- Spaces a servo motor above a ball screw's thrust bearings, in line with the screw, and keeps the bearings' outer rings down.
- Datum: screw axis and the top of the bearing plate, where the 28 mm outer rings end flush.
- On the screw: a locknut 22 across and 8 high. The screw's end stands 27 above the datum.
- A coupling, 30 across, reaches from 15 to 50 above the datum. Its two clamping screws, at 22 and 41, are tightened from the side after the motor is on.
- Motor: flange 60 square, pilot 50 and 3 high, shaft 30 long, four M5 screws on a 70 circle that run down into the bearing plate.
- Upward thrust on the rings: 4,200 N at most.
- 40 a year, in workshop dust.

The shafts fix the height. The screw ends at 27 and the motor's shaft is 30 long, so a 60 mm stand leaves 3 mm between them inside the coupling.

I mill it from a 60 mm cube of 6061-T6. One block keeps the motor's seat and the foot in line better than a plate on pillars.

The floor is 12 thick with a 24 mm hole. The locknut turns in it with 1 mm all round, while the rim lies over the 28 mm outer rings. Unshimmed, they couldn't be trusted to meet it: they end flush, and each of the two may be 0.12 under its 8 mm, so the pair could lift by 0.24. So before the stand goes on, the rings are shimmed from below to stand 0.01 to 0.03 proud of the plate. The shims are 0.27 thick at most and lift the screw by as much, which the 3 mm gap in the coupling takes. Above, a 36 mm bore clears the coupling by 3. A 50.05 seat, 4 deep, centres the motor.

Four 5.5 holes pass right through, so the same long screws hold motor and stand. They share the thrust at 1,050 N each. They don't centre the stand, though: M5 in 5.5 would let the motor sit 0.25 off the screw's axis, and a 30 mm jaw coupling takes only 0.1 to 0.2. Two 4 x 16 dowels centre it, 22 either side of the axis in line with the cross hole, in reamed holes 8 deep in the foot. I'm asking the bearing plate's designer for the matching pair, reamed 4 mm and 10 deep, so that the dowels stand 6 up. With each pair centred within 0.02, and 0.025 for the play round the motor's pilot, the motor sits about 0.07 off at worst.

A 25 mm cross hole at 31.5, midway between the coupling's screws, lets a key reach both. Cut through both walls and left open, it would let dust down to the bearings and a finger to the turning coupling 15 mm in. So it is cut from the screws' side only, 30 deep, and closed after tightening with a 25 mm push-in plug. The plug reaches no more than 12 in, which keeps it 3 off the coupling.

The model, in build123d:

```python
"""Motor stand."""

from math import radians, sin
from build123d import *

PX = (1, 0, 0)
PZ = (0, 0, 1)
NZ = (0, 0, -1)
SIDES = (-1, 1)  # left, right
CLEAR = {4: 4.5, 5: 5.5, 6: 6.6, 8: 9, 10: 11, 12: 13.5}  # clearance holes
LEAD_IN = 0.5
SERVO = {80: (70, 90, 19, 35, 6), 60: (50, 70, 14, 30, 5)}  # flange: pilot, bolt circle, shaft, shaft length, key
STAND = 60
STAND_DOWELS = [(-22, 0), (22, 0)]  # they centre the foot on the screw's axis


def aim(at, way, x=None):
    """A place at a point, with its z along way."""
    return Plane(origin=at, x_dir=x, z_dir=way).location


def pegs(points, way, d, length, mode=Mode.ADD):
    """A cylinder from each point along way."""
    with Locations(*(aim(p, way) for p in points)):
        Cylinder(d / 2, length, align=(Align.CENTER, Align.CENTER, Align.MIN), mode=mode)


def holes(points, way, d, depth):
    pegs(points, way, d, depth, Mode.SUBTRACT)


def seat(at, way, d, depth):
    """A bore with a lead-in."""
    holes([at], way, d, depth)
    with Locations(aim(at, way)):
        Cone(d / 2 + LEAD_IN, d / 2, LEAD_IN, align=(Align.CENTER, Align.CENTER, Align.MIN), mode=Mode.SUBTRACT)


def servo_holes(flange):
    a = SERVO[flange][1] / 2 * sin(radians(45))
    return [(s * a, t * a) for s in SIDES for t in SIDES]


with BuildPart() as p:
    with BuildSketch():
        RectangleRounded(STAND, STAND, 3)
    extrude(amount=STAND)
    holes([(0, 0, 0)], PZ, 24, STAND)  # its floor holds the outer rings down, once they are shimmed proud
    holes([(0, 0, STAND)], NZ, 36, STAND - 12)
    seat((0, 0, STAND), NZ, SERVO[60][0] + 0.05, 4)
    holes([(x, y, 0) for x, y in servo_holes(60)], PZ, CLEAR[5], STAND)
    for x, y in STAND_DOWELS:
        seat((x, y, 0), PZ, 4, 8)  # reamed
    holes([(-STAND / 2, 0, 31.5)], PX, 25, STAND / 2)  # reaches the coupling's screws, and is plugged after tightening

result = p.part
```
